Both axes of a camera head use the same driven gear; design it once, for 300 a year.

The pinion has 42 teeth, module 0.5, 20°, with its axis 47.5 mm from the wheel's. Take the end face of the wheel's shaft as datum. On both axes the pinion's teeth cover at least the space from 7.5 mm behind that face to 1.5 in front. Fixed parts stand behind the wheel: on the axis with the M8 bolt a housing and its bracket end 8 mm behind the datum, on the other a 58 mm hub round the shaft ends 7 mm behind it.

The shaft ends in a 29.96 mm flange with three M4 threads on a 22 mm circle. An M8 bolt passes through the middle on one axis. There a plate also sits on the wheel's front, in a 46 mm recess 1 deep, and a 4 mm dowel 18 mm off centre, on the same radius as one of the M4 threads, must clock it. That wheel is clamped between plate and shaft, and passes on 85 N of weight and 11 N·m of tipping.

Tooth force is 41 N, with 90 N for 0.1 s. The gears run open, among dust.

The centre distance sets the teeth: 2 × 47.5 / 0.5 − 42 = 148, so the wheel is 75 mm across. The face is 8 mm wide, from 7 behind the datum to 1 in front, which leaves 0.5 mm to spare at each end of the pinion's cover.

At 90 N the tooth roots see about 60 MPa. I choose 7075, anodised for open running, rather than a heavier steel wheel.

The blank is turned with a 30 mm seat for the flange, then hobbed on that seat so that the teeth run true to the shaft. The floor between shaft and plate is 5 mm thick and solid, because the hanging load is clamped through it. A 45.96 mm hub pilots the plate.

The 58 mm hub ends level with the wheel's back, and a flat back would rub on it. A dish in the back, 64 mm wide and 5 deep, clears it by 3 mm all round and saves weight. It leaves a 3 mm web and about 4.4 mm of rim under the teeth. The dowel is pressed into the thicker hub; on the other axis its hole stays empty.

The part in CadQuery (millimetres):

```python
"""Wheel. z = 0 is its back; the shaft's end face, the datum, lies at z = 7, and the front is up."""

import math
import cadquery as cq

CLEAR = {2: 2.4, 3: 3.4, 4: 4.5, 5: 5.5, 6: 6.6, 8: 8.5}
EDGE, FINE_EDGE = 0.5, 0.3  # chamfers on outer edges and lead-ins
PLAY = 0.04
PRESS = 0.02
MODULE = 0.5
WHEEL_TEETH = 148
PRESSURE_ANGLE = 20
BACKLASH = 0.03
WHEEL_D = MODULE * (WHEEL_TEETH + 2)
WHEEL_FACE, WHEEL_T, WHEEL_HUB = 8, 12, 46
WHEEL_DISH, WHEEL_DISH_DEEP, WHEEL_SEAT = 64, 5, 7
FLANGE_D, WHEEL_PCD = 30, 22
WHEEL_PIN = 4
WHEEL_PIN_R = 18


def polar(radius, angle):
    return radius * math.cos(math.radians(angle)), radius * math.sin(math.radians(angle))


def tooth_gaps(teeth, width):
    """All gaps of an involute spur gear; a tooth stands on +x."""
    pitch_r, angle = MODULE * teeth / 2, math.radians(PRESSURE_ANGLE)
    involute = lambda a: math.tan(a) - a
    half = lambda r: math.degrees((math.pi * MODULE / 2 + BACKLASH) / 2 / pitch_r - involute(angle) + involute(math.acos(pitch_r * math.cos(angle) / r)))
    radii = pitch_r - 1.25 * MODULE, pitch_r, pitch_r + 1.2 * MODULE
    left, right = ([polar(r, side * half(r)) for r in radii] for side in (1, -1))
    gap = (
        cq.Workplane("XY")
        .moveTo(*left[0])
        .threePointArc(left[1], left[2])
        .lineTo(*right[2])
        .threePointArc(right[1], right[0])
        .close()
        .extrude(width)
    )
    return cq.Compound.makeCompound(
        [gap.rotate((0, 0, 0), (0, 0, 1), (k + 0.5) * 360 / teeth).val() for k in range(teeth)]
    )


WHEEL_R, HUB_R = WHEEL_D / 2, (WHEEL_HUB - PLAY) / 2
DISH_R, FLANGE_R, BORE_R = WHEEL_DISH / 2, FLANGE_D / 2, CLEAR[8] / 2

WHEEL_OUTSIDE = [
    (WHEEL_R - FINE_EDGE, 0),
    (WHEEL_R, FINE_EDGE),
    (WHEEL_R, WHEEL_FACE - FINE_EDGE),
    (WHEEL_R - FINE_EDGE, WHEEL_FACE),
    (HUB_R, WHEEL_FACE),
    (HUB_R, WHEEL_T - EDGE),
    (HUB_R - EDGE, WHEEL_T),
]
WHEEL_INSIDE = [
    (DISH_R + EDGE, 0),
    (DISH_R, EDGE),
    (DISH_R, WHEEL_DISH_DEEP),
    (FLANGE_R + FINE_EDGE, WHEEL_DISH_DEEP),
    (FLANGE_R, WHEEL_DISH_DEEP + FINE_EDGE),
    (FLANGE_R, WHEEL_SEAT),
    (BORE_R, WHEEL_SEAT),
    (BORE_R, WHEEL_T),
]

wheel = (
    cq.Workplane("XZ")
    .polyline(WHEEL_OUTSIDE + WHEEL_INSIDE[::-1])
    .close()
    .revolve(360, (0, 0, 0), (0, 1, 0))
    .faces(">Z")
    .workplane(origin=(0, 0, 0))
    .polarArray(WHEEL_PCD / 2, 0, 360, 3)
    .hole(CLEAR[4])
    .pushPoints([(WHEEL_PIN_R, 0)])
    .hole(WHEEL_PIN - PRESS)
    .cut(tooth_gaps(WHEEL_TEETH, WHEEL_FACE))
)

result = wheel
```
